- Part of the lower frame of a moving router table: the cross member at each end.
- Datum: table centre; top of the lower frame z = 0.
- Its centre line is at y = 1,050. At the corners it meets side members, 80 × 80 hollow with 4 mm walls, centred at x = ±785.
- Two solid beams, 80 × 80, butt against its inner face at x = ±480, top flush.
- The upper frame's end rests on it and brings 5 kN, spread along the length.
- A fixed cover passes below at z = −106, and the heads of three M5 button screws stand 2.75 above it; keep at least 25 clear for fingers.
- 80 a year.

Over the bare cover, the finger gap limits the depth to 81 mm. An 80 × 80 × 4 hollow section uses it, leaves 26 mm over the cover, and matches the side members and beams. Over the cover's three screw heads it leaves only 23.25 mm, which is 1.75 mm short for fingers. A shallower tube wouldn't cure this, as the beams are just as deep and pass over two of the heads. So the designer of the cover and of the plate it is screwed to is asked to make both 2 mm lower, with the cover at z = −108, before the frame is made. That leaves 28 mm over the cover and 25.25 mm over the heads, and this tube stays 80 mm deep. Countersunk screws wouldn't do: an M5 head is 3.1 mm deep, and the cover is 2 mm sheet. Until both are lowered, the gap over the heads stays 1.75 mm short.

S235 tube is sawn at 45° at both ends, 1,650 long outside and 1,490 inside, then welded and painted. The mitres leave a closed corner with no caps.

Between the beams, 960 mm apart, the load of 3 N/mm gives 3.46 × 10⁵ / 2.78 × 10⁴ = 12.4 MPa and 0.14 mm of sag as a simple span. A 4 mm wall is enough, as the solid beams carry the main load.

The piece has no holes: its hollow opens into the side members through the mitres.

The part in build123d (millimetres):

```python
"""Skirt end, drawn about its own middle: z runs along the tube, x points out of the table and y up."""

from build123d import *

TABLE_W = 1720
TABLE_L = 2250
SKIRT_TUBE, SKIRT_INSET = (80, 80, 4), 35


def slab(w, h, z0, z1, at=Pos(), r=0, mode=Mode.ADD):
    with BuildSketch(*[Plane(a * Pos(0, 0, z0)) for a in (at if isinstance(at, list) else [at])], mode=Mode.PRIVATE) as outline:
        RectangleRounded(w, h, r) if r else Rectangle(w, h)
    extrude(outline.sketch.faces(), z1 - z0, mode=mode)


def tube(section, length):
    """A hollow section along z, with corners of twice its wall."""
    w, h, wall = section
    slab(w, h, -length / 2, length / 2, r=2 * wall)
    slab(w - 2 * wall, h - 2 * wall, -length / 2, length / 2, r=wall, mode=Mode.SUBTRACT)


def mitre(z, angle):
    """Saws a section off through z on its axis; the cut rises toward +x by the angle."""
    split(bisect_by=Plane(Pos(0, 0, z) * Rot(0, -angle, 0)), keep=Keep.BOTTOM if z > 0 else Keep.TOP)


SKIRT = (TABLE_W - 2 * SKIRT_INSET - SKIRT_TUBE[0], TABLE_L - 2 * SKIRT_INSET - SKIRT_TUBE[0])  # between the tubes' axes


def mitred_tube(section, length):
    tube(section, length + 2 * section[0])
    mitre(length / 2, 45)
    mitre(-length / 2, -45)


with BuildPart() as piece:
    mitred_tube(SKIRT_TUBE, SKIRT[0])

result = piece.part
```
